Spray booms hang below the arms of a crop-spraying drone. This fitting joins a boom's upright tube to the clamp on the arm.

- Above: a flat aluminium foot, 24 mm wide, with two M4 threads 42 mm apart along the arm. Only 6 mm of thread depth is available, with a laminate tube behind it that the screws must not touch.
- Screws: M4 × 10, flanged heads 9.4 mm across, driven from below.
- Below: a vertical tube, 22 mm outside, midway between the screws. One M4 bolt across the arm holds it, 18 mm below the tube's top end.
- Load: a nozzle 339 mm below the foot, and up to 198 mm along the arm, may catch the crop with 30 N from any side.
- It is soaked in crop chemicals and washed daily.
- Needed: 1,800 a year, light and cheap.

30 N at 339 mm is 10 N m of bending, and at 198 mm it is 6 N m of twist, which a reinforced plastic should carry if the shape is deep enough. At 1,800 a year I mould it in PA6-GF30, which needs no coating. The snag load is still to be proved on a sample.

The flange is 56 × 31 mm and 4.5 mm thick. An M4 × 10 screw then enters the foot by 5.5 mm and stops short of the laminate. The tube sits in a cup 30 mm deep, with a wall of 2.8 to 3.7 mm. Its bore opens slightly toward the mouth, so the core draws out and the tube is snuggest at the top.

Two gussets, 26 mm deep, brace the cup against the flange. I set them either side of the screws, with 11 mm between their faces, so the 9.4 mm heads fit between. The cross hole is drilled after moulding, which saves a slide in the tool.

CAD program (FreeCAD, mm):

```python
"""Boom head."""

import math

import FreeCAD as App
import Part
from FreeCAD import Vector

STEM_D = 22
CUP_D = 29
CUP_DEPTH = 30
FLANGE_SCREW = 21
FLANGE_L = 56
FLANGE_W = 31
FLANGE_R, HEAD_T, CROSS_BOLT, GUSSET_Y, GUSSET_T, GUSSET_H = 7, 4.5, 18, 7, 3, 26


def tan(angle):
    return math.tan(math.radians(angle))


def cross_hole(z, d):
    return Part.makeCylinder(4.2 / 2, d + 2, Vector(0, -d / 2, z), Vector(0, 1, 0))


HEAD_HOLES = [cross_hole(-HEAD_T - CROSS_BOLT, CUP_D + 1)]
CUP_SEAT_R = STEM_D / 2 + 0.12
CUP_MOUTH_R = CUP_SEAT_R + CUP_DEPTH * tan(0.7)


def rectangle(length, width, z):
    x, y = length / 2, width / 2
    return Part.makePolygon([
        Vector(-x, -y, z),
        Vector(x, -y, z),
        Vector(x, y, z),
        Vector(-x, y, z),
        Vector(-x, -y, z),
    ])


def rounded_rectangle(length, width, r, z):
    x, y = length / 2, width / 2
    up = Vector(0, 0, 1)
    return Part.Wire([
        Part.makeLine(Vector(r - x, -y, z), Vector(x - r, -y, z)),
        Part.makeCircle(r, Vector(x - r, r - y, z), up, 270, 360),
        Part.makeLine(Vector(x, r - y, z), Vector(x, y - r, z)),
        Part.makeCircle(r, Vector(x - r, y - r, z), up, 0, 90),
        Part.makeLine(Vector(x - r, y, z), Vector(r - x, y, z)),
        Part.makeCircle(r, Vector(r - x, y - r, z), up, 90, 180),
        Part.makeLine(Vector(-x, y - r, z), Vector(-x, r - y, z)),
        Part.makeCircle(r, Vector(r - x, r - y, z), up, 180, 270),
    ])


def boom_gusset():
    return Part.makeLoft([
        rectangle(FLANGE_L - 2, GUSSET_T, 0),
        rectangle(STEM_D - 2, GUSSET_T - 1, -GUSSET_H),
    ], True)


def boom_head_moulding():
    inset = HEAD_T * tan(2)
    flange = Part.makeLoft([
        rounded_rectangle(FLANGE_L, FLANGE_W, FLANGE_R, 0),
        rounded_rectangle(FLANGE_L - 2 * inset, FLANGE_W - 2 * inset, FLANGE_R - inset, -HEAD_T),
    ], True, True)

    cup_end = Vector(0, 0, -HEAD_T - CUP_DEPTH)
    cup = Part.makeCone(CUP_D / 2 - 0.2, CUP_D / 2 + 0.3, CUP_DEPTH, cup_end)
    gussets = [boom_gusset().translated(Vector(0, y, -HEAD_T)) for y in (-GUSSET_Y, GUSSET_Y)]
    head = flange.multiFuse([cup] + gussets).removeSplitter()

    cutters = [Part.makeCone(CUP_MOUTH_R, CUP_SEAT_R, CUP_DEPTH, cup_end)]
    for x in (-FLANGE_SCREW, FLANGE_SCREW):
        cutters.append(Part.makeCone(2.3, 2.2, HEAD_T, Vector(x, 0, -HEAD_T)))
    return head.cut(cutters)


head = boom_head_moulding().cut(HEAD_HOLES)

result = head.removeSplitter()
Part.show(result)
```
